- Upper housing of a cornet valve. It carries the screwed top cap and gives the spring mechanism room; 1,500 a year.
- Datum: the shoulder of the valve casing below, 20 mm outside. Above it the casing has a spigot 19.15 mm in diameter and 5 mm long.
- The top cap's thread is 21.5 x 0.5 mm. Its seat is 38 mm above the datum and it takes 3.4 mm of male thread.
- Inside, a guide plate reaches 9.5 mm from the axis just above the spigot. The 17.47 mm piston is drawn out upward for cleaning.
- Neighbouring valves stand 24.5 mm away.
- Stays to the bell and mouthpipe are soldered to its side, on feet curved to 21.5 mm diameter. A knock on the bell puts up to 270 N across it, 30 mm above the datum.
- A hard-pressed button puts 50 N down on the cap seat.
- The casing is already brazed into a block that must not be brazed again.

The piston and the guide plate both have to pass, so the bore is one plain 19.2 mm from end to end. It slips over the spigot with 0.05 mm for soft solder, which spares the brazed block.

I turn it from 22 x 2 mm C260 brass tube, boring and turning in one chucking so that thread and spigot seat run true. The outside is 20.8 mm at the foot and swells to 21.5 mm within 4 mm, where the stay feet sit. A 22 mm lip makes the cap's seat. The wall is 0.8 mm at its thinnest, at the foot and in the thread relief.

At the foot the knock gives 270 x 30 / (π x 10² x 0.8) = 32 MPa, low for drawn brass. The solder sees 270 x 27.5 / (π x 9.6² x 5), about 5 MPa. The piece is silver-plated after soldering.

The model, in OpenSCAD:

```openscad
// Baluster. The datum, the casing's shoulder, lies at z = 90; z points up to the top cap.

$fn = 96;

THREAD_STOP = 1;
CASING_D = 20;
BALUSTER_D = 21.5;
BALUSTER_BORE = 19.2;
BALUSTER_Z = 90;
TOP_THREAD = 21.5;
TOP_SEAT = 128;
NECK_L = 3.4;

r = BALUSTER_D / 2;
bore = BALUSTER_BORE / 2;

// Half section of a fine male thread from its shoulder: relief, crest, lead-in.
function neck(d, seat, length, depth = 0.35) =
    let (r = d / 2)
    [
        [r - depth, seat],
        [r - depth, seat + THREAD_STOP],
        [r, seat + THREAD_STOP + depth],
        [r, seat + length - depth],
        [r - depth, seat + length]
    ];

// Arc from a to b that bulges by sag to the right of the way from a to b.
function sagitta_arc(a, b, sag, steps = 16) =
    let (
        chord = norm(b - a),
        along = (b - a) / chord,
        out = [along.y, -along.x],
        radius = (chord * chord / 4 + sag * sag) / (2 * sag),
        centre = (a + b) / 2 - out * (radius - sag),
        half = asin(chord / 2 / radius)
    )
    [
        a,
        for (i = [1 : steps - 1])
            let (t = half * (2 * i / steps - 1))
            centre + radius * (out * cos(t) + along * sin(t)),
        b
    ];

rotate_extrude()
    polygon([
        [bore, BALUSTER_Z],
        each sagitta_arc([CASING_D / 2 + 0.4, BALUSTER_Z], [r, BALUSTER_Z + 4], 0.1),
        [r, TOP_SEAT - 1.3],
        [r + 0.25, TOP_SEAT - 1],
        [r + 0.25, TOP_SEAT],
        each neck(TOP_THREAD, TOP_SEAT, NECK_L),
        [bore, TOP_SEAT + NECK_L]
    ]);
```
